When a syringe pump draws liquid in, the barrel is dragged towards the drive with up to 70 N, and this part must hold its flange, 1 to 4 mm thick, against a fixed block. Taking the block's front face at the height of its two side knobs as datum, the M4 knobs are 13 mm behind the face, on side guides 13.4 mm high and 82.4 mm apart, whose front edges are chamfered 1.3 mm to clear a bend; the barrel lies in a 90° V whose bottom is 1 mm above the datum and whose top is 14 mm above. A 10 mm screw passes 11 mm below the datum, with 6 mm rods level with it at ±30 mm, and a 20 mm collar on a rod must be able to reach the block. It is set by hand, wiped with alcohol, and needed 1,000 times a year.

A U that straddles the block pulls evenly on both sides of the flange. I bend it from 1.9 mm 304 stainless, which needs no coating where fingers and alcohol wear it.

The arms are 13 mm high and 82.8 mm apart inside, so they slide in their guides with 0.2 mm of play a side. Slots 4.4 mm wide allow 5 mm of movement each way under the knobs. The arm ends turn out 7 mm as finger tabs.

The front has a V notch for the plunger, a shallow arc over the screw, and cut-outs of 10.3 mm radius at the rods, which clear the collar by 0.3 mm. Between notch and screw only 7.5 mm of height is left, so that is the place to watch when the 70 N pull is tested.

The knobs hold by friction, so a weak grip on them would let it slip.

CAD program (build123d, mm):

```python
"""Flange bracket. Origin: on the holder's inner face, at the height of the side knobs."""

from build123d import *

DEPTH = 84
AXIS_H = 12
HOLDER_H = 37
ROD_Y = 30
SCREW_D = 10
V_HALF = 13
FLANGE_T = 1.8
PLATE_T = 1.9
PLATE_R = 2
SLOT_W = 4.4
ARM_H = 23
ARM_W = 13
ARM_L = 28
ARM_TAB = 7
SIDE_KNOB_X, BRACKET_OPEN = 13, 5
RECESS_DEPTH, ARM_PLAY, COLLAR_PLAY = 0.8, 0.2, 0.3
ARM_Y = DEPTH / 2 - RECESS_DEPTH + ARM_PLAY + PLATE_T  # the arms' outer faces
COLLAR_D = 20


def folded(points, radius, thickness):
    """The section of a bent sheet; the metal lies to the left of the points."""
    with BuildSketch(mode=Mode.PRIVATE) as section:
        with BuildLine():
            FilletPolyline(*points, radius=radius)
            offset(amount=thickness, side=Side.LEFT)
        make_face()
    return section.sketch


face, half, top, out = -FLANGE_T - PLATE_T, ARM_Y, HOLDER_H - ARM_H, PLATE_R + PLATE_T
with BuildPart() as bracket:
    with BuildSketch():
        add(folded([(ARM_L - PLATE_T, half + ARM_TAB), (ARM_L - PLATE_T, half), (face, half), (face, -half),
                    (ARM_L - PLATE_T, -half), (ARM_L - PLATE_T, -half - ARM_TAB)], [PLATE_R, out, out, PLATE_R], PLATE_T))
    extrude(amount=top, both=True)
    with BuildSketch(Plane.YZ):
        with Locations((0, top / 2)):
            RectangleRounded(2 * (half - out) - 4, top, 2)
        Rectangle(2 * DEPTH, ARM_W)
        Polygon((-1, top - V_HALF + 2), (1, top - V_HALF + 2), (V_HALF - 1, top), (1 - V_HALF, top), align=None, mode=Mode.SUBTRACT)
        with Locations((0, AXIS_H - ARM_H)):
            Circle(SCREW_D / 2 + 1.5, mode=Mode.SUBTRACT)
        with Locations((-ROD_Y, AXIS_H - ARM_H), (ROD_Y, AXIS_H - ARM_H)):  # the collar passes, up to the holder
            Circle(COLLAR_D / 2 + COLLAR_PLAY, mode=Mode.SUBTRACT)
    extrude(amount=ARM_L, both=True, mode=Mode.INTERSECT)
    with BuildSketch(Plane.XZ):
        with Locations((SIDE_KNOB_X, 0)):
            SlotCenterToCenter(2 * BRACKET_OPEN, SLOT_W)
    extrude(amount=half, both=True, mode=Mode.SUBTRACT)

result = bracket.part
```
